Design the tongue for a quarter-turn door latch. It swings behind the doorway's lip and pulls the door onto its sponge seal.

Datum: the latch shaft's axis, at the shoulder where its end becomes a 9 mm square. The square is 3.7 mm long and has an M6 thread in its end. The lip's back face lies in the shoulder's plane. Its edge passes 18 mm from the axis, and it is flat as far as 35 mm. On the other side, the door's rim stands 23.5 mm away.

With the handle turned by 90°, the tongue must clear the lip. The seal has to be squeezed by 3.5 mm, and each latch then holds 350 N. The handle is gripped about 100 mm from its axis. Vibration and the seal's push must not turn the latch back.

Rain gets this far, and paint wouldn't survive the rubbing. 600 a year.

The tongue is a plate that is also a wedge. I cut it from 4 mm stainless 304, which can rub bare in the wet, grind the ramps and passivate it.

It reaches 31 mm toward the lip and so overlaps it by 13 mm. It is 34 mm wide: turned by 90°, its half width of 17 mm clears the lip's edge by 1 mm.

From a flat land 6 mm wide, the face falls away at 12° to both sides, down to 1 mm at the edges. The tongue thus catches the lip while the door is still 3 mm out; a push on the door gives the other 0.5 mm. At a friction of 0.2 the ramp takes 350 × tan 23° = 150 N at the tongue's tip, which meets the lip's edge 31 mm from the axis, or 47 N on the handle. The latch comes to rest on the land, where the seal can't turn it back.

The square hole is 9.2 mm. At 4 mm the plate is thicker than the square is long, so the screw bears on the tongue. But an M6 head is only 10 mm across flats and catches the hole's edges by 0.4 mm at most, while the lip pushes the tongue against it with 350 N. Alone, the head could pull into the hole, so I put a stainless washer under it, 18 mm across and 1.6 mm thick, which overlaps the edges by 4.4 mm.

The part in CadQuery (millimetres):

```python
"""Latch tongue.

The shaft's axis is z. z = 0 is the back, under the screw's washer; the shaft's shoulder
and the lip's back face lie on z = 4, and the lip is toward -x.
"""

import math
import cadquery as cq

BOTH = (-1, 1)
LATCH_SQUARE = 9
TONGUE_T = 4
TONGUE_W = 34
TONGUE_LAND = 3
TONGUE_RAMP = 12

piece = (
    cq.Workplane("XY")
    .moveTo(-10, 0)
    .rect(42, TONGUE_W)
    .extrude(TONGUE_T)
    .edges("|Z")
    .fillet(6)
)
piece = piece.cut(
    cq.Workplane("XY").rect(LATCH_SQUARE + 0.2, LATCH_SQUARE + 0.2).extrude(TONGUE_T)
)

for s in BOTH:  # ramps draw the door onto its seal
    toe = s * (TONGUE_LAND + TONGUE_T / math.tan(math.radians(TONGUE_RAMP)))
    ramp = (
        cq.Workplane("YZ")
        .polyline([(s * TONGUE_LAND, TONGUE_T), (toe, 0), (toe, TONGUE_T)])
        .close()
        .extrude(40, both=True)
    )
    piece = piece.cut(ramp)

result = piece
```
